On one side of a robot's wrist, a hollow journal turns in a ball bearing, 55 x 72 x 9. The bearing's outer ring sits loose in a stepped seat, 72 across and 10 deep, in the forearm's cheek. It must be free to slide by a fraction of a millimetre but may not wander out. Design what keeps it in.

The cheek's face is flat and is the datum. It has six M4 threads on an 82 circle round the seat, and its rounded end has a radius of 61 about the same axis. The journal ends level with the face. Its screw heads, on a 46 circle, are 7 across and stand 4 proud; they turn with it, as does the bearing's inner ring, whose edge is about 62 across. Two cables leave through the middle.

The other side of the wrist locates the axis, so thrust here is slight. Quantity: 40 a year.

A flat ring covers the outer ring's edge and nothing that turns. Its bore is 66: that laps the 72 mm outer ring by 3 mm all round, and stays 2 mm clear of the inner ring's edge. The journal's screw heads reach 53 across, so they turn freely inside the bore, and the cables have room.

The cap lies on the cheek's face and doesn't clamp the bearing. The seat is 10 deep and the ring 9 wide, so the ring keeps its freedom to slide.

The outside is 92 across, which leaves 5 mm from each screw's centre to the edge and is well within the cheek's end. Six 4.5 mm holes take the M4 screws.

With so little thrust, 3 mm of S235 is stiff enough. The ring is laser-cut in one pass, tumbled so that no edge can nick the cables, and blackened.

The model, in CadQuery:

```python
"""Bearing cap."""

import cadquery as cq

CLEAR = {3: 3.4, 4: 4.5, 5: 5.5, 6: 6.6, 8: 9, 10: 11, 12: 13.5, 16: 17.5, 20: 22}

# Bearing cap
d = 92
bore = 66
thick = 3
count, circle, screw = 6, 82, 4

cap = (
    cq.Workplane("XY")
    .circle(d / 2)
    .circle(bore / 2)
    .extrude(thick)
)
bolt_holes = (
    cq.Workplane("XY")
    .polarArray(circle / 2, 180 / count, 360, count)
    .circle(CLEAR[screw] / 2)
    .extrude(thick)
)

result = cap.cut(bolt_holes)
```
